We need the window over the hit sensor on top of a toy quadcopter. Infrared arrives level from all round and must pass through it to a mirror inside.

Heights are from the deck it stands on, radii from its axis. A turret on the deck has radius 14.9 up to 1.8, then slopes in to 13.2 at 3.4. On it lies a sensor board of radius 13.5, from 3.4 to 4.4. The sensor's tip is at 8.4. The mirror is a funnel of radius 9.8 and depth 5.6, which hangs from your roof and must stay clear of the sensor. A glued-on collar goes over you last. Its bore is 14.65 in radius from 6.0 down to 4.6, then flares to 16.1 at 2.6. From 2.3 down to the deck it is at least 16.7.

Stay under 25 mm high. This is the craft's highest point, and the 113 g craft may land on it from 1.5 m. Dry indoor use; 100,000 a year.

The part has to be clear and take a landing of 0.113 × 9.81 × 1.5 = 1.7 J. Acrylic is clear but brittle, so I choose polycarbonate, injection moulded.

The collar can do the holding. I give the foot a skirt 2.6 mm high, of radius 16.1 at its top, with a shoulder that slopes in to 14.65 at 4.6 and matches the collar's flare. The dome is then trapped and needs no glue of its own. Inside, a ledge at 4.7 passes 0.3 mm over the sensor board and keeps it from lifting.

Above the collar the wall is 1.1 to 1.4 mm thick and curves in to a flat roof at 15.5. The roof's underside, at 14.4, gives the mirror a level seat in a bore of radius 9.9. The funnel's tip then hangs at 8.8, which is 0.4 mm over the sensor. Inside and outside both widen towards the foot, so the part suits a plain two-part mould without slides. A straight skirt would drag in the mould over its whole 2.6 mm, so it has 1° of draft. That adds 2.6 × tan 1° = 0.05 mm and makes the foot's radius 16.15, which clears the collar's 16.7 by 0.55 mm. The roof's outer edge is rounded by 1.2 mm for landings.

The part in build123d (millimetres):

```python
"""Dome. A clear bell with a flat top; its shoulder lies under the collar, and its ledge over the receiver board."""

from build123d import *

FIT, PLAY = 0.15, 0.3  # clearance on each side of a seat, and where it all falls on one side
BOARD_T = 1.0
TURRET_R = 14.9
TURRET_STEP = 1.8
TURRET_H = 3.4
COLLAR_H = 6
DOME_R, DOME_TOP_R, DOME_H, DOME_WALL = 14.5, 11, 15.5, 1.1
SKIRT_R, FOOT_R, SKIRT_H, SHOULDER_H = 16.1, 16.15, 2.6, 4.6  # the skirt widens to its foot by 1 degree of draft
RECEIVER_BOARD_R = 13.5

ledge, waist = TURRET_H + BOARD_T + PLAY, DOME_H - 3.8
with BuildPart() as dome:
    with BuildSketch(Plane.XZ) as section:
        with BuildLine():
            outer = SagittaArc((DOME_R, COLLAR_H), (DOME_TOP_R + 0.4, waist), -0.45)
            inner = SagittaArc((DOME_R - 1.4, COLLAR_H - 0.2), (DOME_TOP_R + 0.4 - DOME_WALL, waist - 0.4), -0.4)
            Polyline(outer @ 1, (DOME_TOP_R, DOME_H), (0, DOME_H), (0, DOME_H - DOME_WALL), (DOME_TOP_R - DOME_WALL, DOME_H - DOME_WALL), inner @ 1)
            Polyline(inner @ 0, (DOME_R - 1.35, ledge), (RECEIVER_BOARD_R + FIT, ledge), (RECEIVER_BOARD_R + 1.5 * FIT, TURRET_H), (TURRET_R + FIT, TURRET_STEP + 0.3), (TURRET_R + 1.6 * FIT, 0),
                     (FOOT_R, 0), (SKIRT_R, SKIRT_H), (DOME_R + FIT, SHOULDER_H), outer @ 0)
        make_face()
        fillet(section.vertices().group_by(Axis.Y)[-1].sort_by(Axis.X)[-1], 1.2)
    revolve(axis=Axis.Z)

result = dome.part
```
